- Lets a drone's battery carriage slide by hand along 10 mm carbon tubes, and holds it wherever it is left. Four work together, two on each tube.
- It sits in an eye of 12 mm bore, 5.5 mm long, with 0.3 mm chamfers. It must go in by hand and stay without glue. The eye's length and this part's may scatter by 0.2 mm together.
- The four must hold a 0.5 kg battery against 1 g along the tubes, with a good margin, yet slide under a push of a few tens of newtons.
- On the outer side, a stop stands 25.3 mm from the eye's mid-plane, and at least 18 mm of travel must remain. The inner side is free.
- No lubricant; grit and damp.
- Yearly need: 80,000.

Sliding and gripping are kept apart. A sleeve of 10.4 mm bore guides on the tube, and a separate spring clasp on the free inner side grips it. Acetal suits both: it runs dry and is springy.

The clasp is moulded with a 9.6 mm bore, a 1.4 mm wall and 5 mm length. Its back rests on the tube, so the tube springs each jaw open 0.4 mm. I estimate 20 N of pressure when new; at friction 0.25 four clasps then hold 4 × 5 = 20 N against 5 N of battery. The jaws stay sprung on the tube, and acetal relaxes to about half over a year or so. That leaves about 10 N, still twice the battery's pull. A cross slot frees the jaws from the sleeve and leaves a 5 mm bridge.

A flange and a barb, both 13.2 mm, hold the bush in its eye. They stand 5.75 mm apart, so the barb clicks in despite 0.2 mm of scatter. Passing the 12 mm bore takes 3.8 mm off the circumference, and the 5 mm slit allows it.

The outer end stands 3.95 mm from the eye's mid-plane, which leaves 21 mm of travel.

The model, in CadQuery:

```python
"""Tray bush."""

import cadquery as cq

LEAD_IN = 0.3
RAIL_D = 10
BRACKET_T = 5.5
EYE_BORE = 12
BUSH_D, BUSH_LIP, BUSH_BORE, BUSH_SLIT = 13.2, 1.2, 10.4, 5  # the slit is still open while the barb passes through the eye
SNAP_ROOM, BARB_LAND = 0.25, 0.2  # with the flange seated, the barb stands clear of the eye and clicks in over the scatter of both mouldings
CLASP_BORE, CLASP_WALL, CLASP_L = 9.6, 1.4, 5  # as moulded; the rail springs each jaw 0.4 open, at 0.65 % strain, and is pressed with 20 N
CLASP_GAP, CLASP_BRIDGE, CLASP_RAMP = 1.2, 5, 0.8
BUSH_L = BRACKET_T + 2 * BUSH_LIP
CLASP_SHIFT = (RAIL_D - CLASP_BORE) / 2  # the clasp's back lies on the rail and centres the sleeve, so that only its jaws bend


def bush_bore(beyond=1):
    """The room inside a tray bush: the sleeve's bore, a ramp, and the clasp's bore, with a lead-in at each mouth."""
    bore, grip, top = BUSH_BORE / 2, CLASP_BORE / 2, BUSH_L / 2
    root, end = -top - CLASP_GAP, -top - CLASP_GAP - CLASP_L
    sleeve = (
        cq.Workplane("XZ")
        .polyline([(0, root), (bore, root), (bore, top - LEAD_IN), (bore + LEAD_IN, top), (bore + LEAD_IN, top + beyond), (0, top + beyond)])
        .close()
        .revolve(360, (0, 0), (0, 1))
    )
    ramp = (
        cq.Workplane("XY", origin=(0, 0, root))
        .circle(bore)
        .workplane(offset=-CLASP_RAMP)
        .center(0, CLASP_SHIFT)
        .circle(grip)
        .loft()
    )
    clasp = (
        cq.Workplane("XZ", origin=(0, CLASP_SHIFT, end))
        .polyline([(0, -beyond), (grip + LEAD_IN, -beyond), (grip + LEAD_IN, 0), (grip, LEAD_IN), (grip, CLASP_L - CLASP_RAMP), (0, CLASP_L - CLASP_RAMP)])
        .close()
        .revolve(360, (0, 0), (0, 1))
    )
    return sleeve.union(ramp).union(clasp)


def make_tray_bush():
    """The barb is toward +z, the clasp toward -z and the slit toward -y."""
    seat, lip, inner, outer = EYE_BORE / 2, BUSH_D / 2, BRACKET_T / 2, BUSH_L / 2
    catch = inner + SNAP_ROOM
    bush = (
        cq.Workplane("XZ")
        .polyline([(0, outer), (seat, outer), (lip, catch + BARB_LAND), (lip, catch), (seat, catch), (seat, -inner), (lip, -inner), (lip, -outer), (0, -outer)])
        .close()
        .revolve(360, (0, 0), (0, 1))
    )
    clasp = (
        cq.Workplane("XY", origin=(0, CLASP_SHIFT, -outer))
        .circle(CLASP_BORE / 2 + CLASP_WALL)
        .extrude(-(CLASP_GAP + CLASP_L))
    )
    slit = (
        cq.Workplane("XY", origin=(0, -lip, outer))
        .rect(BUSH_SLIT, BUSH_D)
        .extrude(-(BUSH_L + CLASP_GAP + CLASP_L))
    )
    # A cross slot frees the clasp's two jaws, and leaves a bridge at their back
    bridge = cq.Workplane("XY", origin=(0, lip, -outer)).rect(CLASP_BRIDGE, BUSH_D).extrude(-CLASP_GAP)
    slot = cq.Workplane("XY", origin=(0, 0, -outer)).circle(lip + 1).extrude(-CLASP_GAP).cut(bridge)
    return bush.union(clasp).cut(bush_bore()).cut(slit).cut(slot)


result = make_tray_bush()
```
